- Levels the pressure between a humid incubator chamber and the room. Warm, wet air with 5 % CO2 passes through, and some of it condenses on the way.
- Datum: the pipe's front end, which bears on a sealing washer at the chamber's rear wall; distances run rearward, mm.
- Front: an M8 stub reaches 7 into the pipe. Tightening the pipe clamps the wall's seals.
- On the way it passes 16 mm holes in sheets at 20, 60 and 128, without touching.
- Rear: a breather with a G1/8 thread, 6 long, screws in from outside the last sheet.
- The chamber wall, of 304 stainless, reaches 180 °C between runs. It grows from its centre, 245 from the pipe; the sheets at 60 and 128 stay much cooler. Needed: 1,500 a year.

Condensate with CO2 in it is slightly acid, so the pipe is 316 stainless. It is turned from hexagonal bar, 12 mm across flats. The hexagon gives a spanner grip anywhere along the length, for clamping the seals and for holding against the breather. At 13.9 mm across corners it clears the 16 mm holes by about 1 mm when cold. At 180 °C the chamber wall has grown by 245 × 160 × 0.000017 = 0.7 mm at the pipe and carries it along, which leaves about 0.4 mm at the cooler sheets.

The length is 131 mm, so the end stands 3 mm outside the last sheet and the breather can be changed from there. Holding the pipe meanwhile takes a thin spanner, 2.5 mm at most; an ordinary 12 mm one is too thick for the 3 mm of hexagon that shows.

One 6.8 mm bore runs through. It is also the tapping size for M8, so the front thread, 10 mm deep, needs no second drill. Towards the rear the bore only widens, over a short cone to 8.8 mm for G1/8. No step in the pipe dams the water on its way out. The wall left outside that thread is 1.1 mm at the flats, enough for a light breather.

CAD program (build123d, mm):

```python
"""Vent pipe."""

from build123d import *

BACK = 628
THIN = 1
ROOM_BACK = 499
STUB_L = 10
PIPE_FLATS = 12
PIPE_BORE = 6.8
WASHER_T = 1
PIPE_Y = ROOM_BACK + THIN + WASHER_T
VENT_L = BACK + 4 - PIPE_Y
BREATHER_THREAD = (9.73, 0.907)
ON = (Align.CENTER, Align.CENTER, Align.MIN)
CUT = Mode.SUBTRACT


def disc(d, z0, z1, mode=Mode.ADD):
    with Locations((0, 0, z0)):
        Cylinder(d / 2, z1 - z0, align=ON, mode=mode)


def cone(d0, d1, z0, z1, mode=Mode.ADD):
    with Locations((0, 0, z0)):
        Cone(d0 / 2, d1 / 2, z1 - z0, align=ON, mode=mode)


def make_nut(d, flats, height, sides=6):
    with BuildPart() as part:
        with BuildSketch():
            RegularPolygon(flats / 2, sides, major_radius=False)
            Circle(d / 2, mode=CUT)
        extrude(amount=height)
    return part.part


with BuildPart() as part:
    add(make_nut(PIPE_BORE, PIPE_FLATS, VENT_L))
    disc(8, 0, STUB_L, CUT)
    cone(PIPE_BORE, 8.8, VENT_L - 9.45, VENT_L - 8.85, CUT)
    disc(8.8, VENT_L - 8.85, VENT_L, CUT)
    disc(BREATHER_THREAD[0], VENT_L - 7, VENT_L, CUT)

result = part.part
```
